- Carries an encoder's glass code disc and a ring magnet on the end of a motor shaft.
- Datum: the face of the shim the part stands on. The shaft end is 5.98 mm across, reaches 6 mm above the datum and has an M3 thread in its end.
- Code disc: 34 mm outside, 10 mm bore, 1 mm thick. Its underside belongs 7 mm above the datum. It is shifted sideways until its track runs true, then bonded.
- Magnet: 15 x 10 x 2 mm, resting on the disc and bonded. Its field is read from above and mustn't be disturbed.
- A 16.4 mm hole surrounds the lower part. A circuit board starts 10.45 mm above the datum, with an 8 mm hole for a screw's head.
- Up to 4,500 r/min. Make 6,000 a year.

The disc must sit square and the magnet's field must stay undisturbed, so the hub is turned from aluminium. The bore is made true to the disc's seat in soft jaws.

The 15 mm body is 7 mm high, which puts the disc at its height and leaves about 0.7 mm in the surrounding hole. Its shoulder gives the glass a bonding ring 2.5 mm wide.

The spigot above is 9.7 mm in the disc's 10 mm bore. Those 0.15 mm a side are the room for centring the track. It rises 3 mm, level with the magnet's top, so the screw's washer presses on aluminium and not on the magnet, and 0.45 mm is left to the board.

The 6 mm bore slides on the shaft. It ends 1 mm beyond the shaft's tip, so the screw clamps the hub on its shim. A 3.3 mm hole passes that screw.

The model, in CadQuery:

```python
"""Disc hub."""

import cadquery as cq

EDGE = 0.3
BODY_HOLE = 3.3
ENCODER_SEAT_D = 6
DISC_T = 1
DISC_ROOM = 0.3  # round the spigot, for centring the disc by its track
DISC_HUB_D, DISC_SPIGOT_D, DISC_HUB_L, TURN_MAGNET_T = 15, 10, 7, 2

result = (
    cq.Workplane("XY")
    .circle(DISC_HUB_D / 2)
    .extrude(DISC_HUB_L)
    .faces(">Z")
    .workplane()
    .circle((DISC_SPIGOT_D - DISC_ROOM) / 2)
    .extrude(DISC_T + TURN_MAGNET_T)
    .faces(">Z")
    .edges()
    .chamfer(EDGE)
    .faces(">Z")
    .workplane()
    .hole(BODY_HOLE)
    .faces("<Z")
    .workplane()
    .hole(ENCODER_SEAT_D, DISC_HUB_L)
    .faces("<Z")
    .edges()
    .chamfer(EDGE)
)
```
